A mower's blade hangs below its engine's crankshaft, and we need the piece that joins them, 1,200 a year. Measure down from the lower face of the belt pulley on the same shaft; the piece must clamp that pulley upward.

The crankshaft is 25 mm, with an 8 × 7 mm key sunk 4 mm, and ends at 46 mm. The blade's upper face lies at 65 mm. A central M10 bolt pulls the blade up toward the shaft's end. A guard tray at 25 to 27 mm has a 44 mm hole for the piece.

The blade is 60 mm wide and 4 mm thick. It has two 8.6 mm holes opposite each other on a 54 mm circle, and two 6.6 mm holes on that circle, 60 degrees round. It must not fit upside down. Torque is 13 N m; take 200 N m for a blow on a stump.

The piece is round apart from its keyway and pins, so it is turned from C45, 65 mm long to fill the space between pulley and blade. A 40 mm body passes the tray's hole with 2 mm to spare all round. Below it a flange 72 mm across and 12 mm thick gives the blade a seat wider than the blade itself.

Friction alone should not hold the blade in a blow. Two 8 mm pins at 27 mm radius take 200 / 0.054 = 3,700 N each, or 74 MPa in shear. Their holes are reamed to 7.98 mm, so the pins are pressed in and stay when the blade is changed.

A third hole, 5.98 mm, lies on the same circle at 60 degrees. Turned over, the blade has no hole there and will not seat.

The 25 mm bore runs right through, so the blade's bolt reaches the shaft. The keyway is broached over the full length.

The model, in CadQuery:

```python
"""Blade adapter. The blade's seat lies on z = 0 and z points up, so the pulley's lower face is at z = 65.

BELT_Z (the belt's middle) and BLADE_Z (the blade's underside) are heights above the ground.
"""

import math
import cadquery as cq

THICK = 4
CRANK_D = 25
CRANK_KEY = (8, 7, 50, 4)
BELT_Z = 134
PULLEY_W = 20
BLADE_Z = 55
ADAPTER_D, ADAPTER_FLANGE, DRIVE_PIN, DRIVE_PIN_X, DRIVE_PIN_FIT = 40, 72, 8, 27, 0.02
INDEX_PIN, INDEX_ANGLE = 6, 60  # a third pin, out of line, keeps the blade from seating upside down
ADAPTER_L = BELT_Z - PULLEY_W / 2 - BLADE_Z - THICK
LEAD = 0.4


def polar(r, degrees):
    return r * math.cos(math.radians(degrees)), r * math.sin(math.radians(degrees))


def keyway_reach(bore, key):
    return bore / 2 + key[1] - key[3] + 0.3


def keyway(bore, key):
    """The section of a hub's DIN 6885 keyway, toward +x."""
    reach = keyway_reach(bore, key)
    return cq.Workplane("XY").center(reach / 2, 0).rect(reach, key[0])


INDEX_AT = polar(DRIVE_PIN_X, INDEX_ANGLE)

flange = cq.Workplane("XY").circle(ADAPTER_FLANGE / 2).extrude(12).edges("%CIRCLE").chamfer(LEAD)
hub = cq.Workplane("XY").circle(ADAPTER_D / 2).extrude(ADAPTER_L).faces(">Z").edges().chamfer(LEAD)
bore = cq.Workplane("XY").circle(CRANK_D / 2).extrude(ADAPTER_L)
drive_pins = (
    cq.Workplane("XY")
    .pushPoints([(-DRIVE_PIN_X, 0), (DRIVE_PIN_X, 0)])
    .circle((DRIVE_PIN - DRIVE_PIN_FIT) / 2)
    .extrude(ADAPTER_L)
)
index_pin = cq.Workplane("XY").center(*INDEX_AT).circle((INDEX_PIN - DRIVE_PIN_FIT) / 2).extrude(ADAPTER_L)

result = (
    flange.union(hub)
    .cut(bore)
    .edges("%CIRCLE")
    .edges(cq.selectors.RadiusNthSelector(0))
    .chamfer(0.5)
    .cut(keyway(CRANK_D, CRANK_KEY).extrude(ADAPTER_L))
    .cut(drive_pins)
    .cut(index_pin)
)
```
